- Connects a ball nut to the sliding saddle above it.
- Datum: the screw's axis and the seat of the nut's flange; the body lies behind that seat.
- Nut: 28 mm body, 47 mm long; four M5 flange screws on a 38 mm circle, at 45 degrees.
- Saddle: flat face 21 mm above the axis, with M5 holes 20 and 40 mm behind the seat, 19 mm to each side.
- Thrust: 720 N steady, 2,150 N peak, both ways.
- Runs in a channel 70 mm wide with its floor 31 mm below the axis. From about 3 mm below the axis up to the saddle, the guide carriages on both sides leave only 52 mm, 26 mm to each side of the axis.
- Inductive switches, 10 mm wide, stand on the floor's middle line with their tops 22 mm below the axis. They must see the nut's steel flange but not this piece; they respond to aluminium at up to 2 mm.
- Oil mist and dust. 400 a year.

The switches settle the underside. A plain block reaching 21 mm below the axis would pass them at 1 mm and trip them. A 30 mm arch, cut 4 mm deep along the bottom, raises the gap to 5 mm in the middle and about 4 mm at the switch's edges. It still leaves 3 mm under the nut's bore.

The block is 46 x 50 x 42 mm, milled from 6061-T6 and anodised. Its width leaves 1 mm to the guide carriages on each side. A through bore of 28 mm supports almost the whole nut and has a lead-in at the flange.

Four M5 threads, 12 mm deep, take the flange. Four more, 11 mm deep, take the saddle. At about 6 kN preload each and a friction of 0.15, those four hold 3.6 kN against the 2,150 N peak.

The part in CadQuery (millimetres):

```python
"""Table nut housing."""

import math
import cadquery as cq

THREAD = {5: (0.8, 4.2)}  # pitch and core hole
DRILL_POINT = 140
LEAD_IN = 0.5
NUT_D, NUT_CIRCLE, NUT_BOLT = 28, 38, 5
NUT_W, NUT_L, NUT_H = 50, 46, 21
NUT_ARCH = (30, 4)  # diameter and depth: the housing passes 5 over the end switches, which see aluminium at 2 at most
NUT_MIDDLE, NUT_HOLES = 30, (10, 19)  # the saddle's screws: their middle behind the flange's seat, and half pitches


def tap(workplane, m, depth):
    """Blind threads over their deeper core holes, down from the workplane's points."""
    pitch, core = THREAD[m]
    deep = depth + round(3 * pitch)
    point = core / 2 / math.tan(math.radians(DRILL_POINT / 2))
    tool = (
        cq.Workplane("XZ")
        .polyline([
            (0, 0),
            (m / 2, 0),
            (m / 2, -depth),
            (core / 2, -depth),
            (core / 2, -deep),
            (0, -deep - point),
        ])
        .close()
        .revolve(360, (0, 0, 0), (0, 1, 0))
        .val()
    )
    return workplane.eachpoint(lambda loc: tool.moved(loc), True)


height = NUT_H

# The block with the nut's fitted bore and its lead-in
housing = (
    cq.Workplane("YZ")
    .rect(NUT_W, NUT_H + height)
    .circle(NUT_D / 2)
    .extrude(-NUT_L)
    .faces(">X")
    .edges("%CIRCLE")
    .chamfer(LEAD_IN)
)

arch = (
    cq.Workplane("YZ")
    .center(0, NUT_ARCH[1] - NUT_H - NUT_ARCH[0] / 2)
    .circle(NUT_ARCH[0] / 2)
    .extrude(-NUT_L)
)

screw_pitch = NUT_CIRCLE / math.sqrt(2)
nut_screws = cq.Workplane("YZ").rarray(screw_pitch, screw_pitch, 2, 2)
saddle_screws = (
    cq.Workplane("XY", origin=(-NUT_MIDDLE, 0, height))
    .rarray(2 * NUT_HOLES[0], 2 * NUT_HOLES[1], 2, 2)
)

result = (
    housing
    .cut(arch)
    .cut(tap(nut_screws, NUT_BOLT, 12))
    .cut(tap(saddle_screws, 5, 11))
)
```
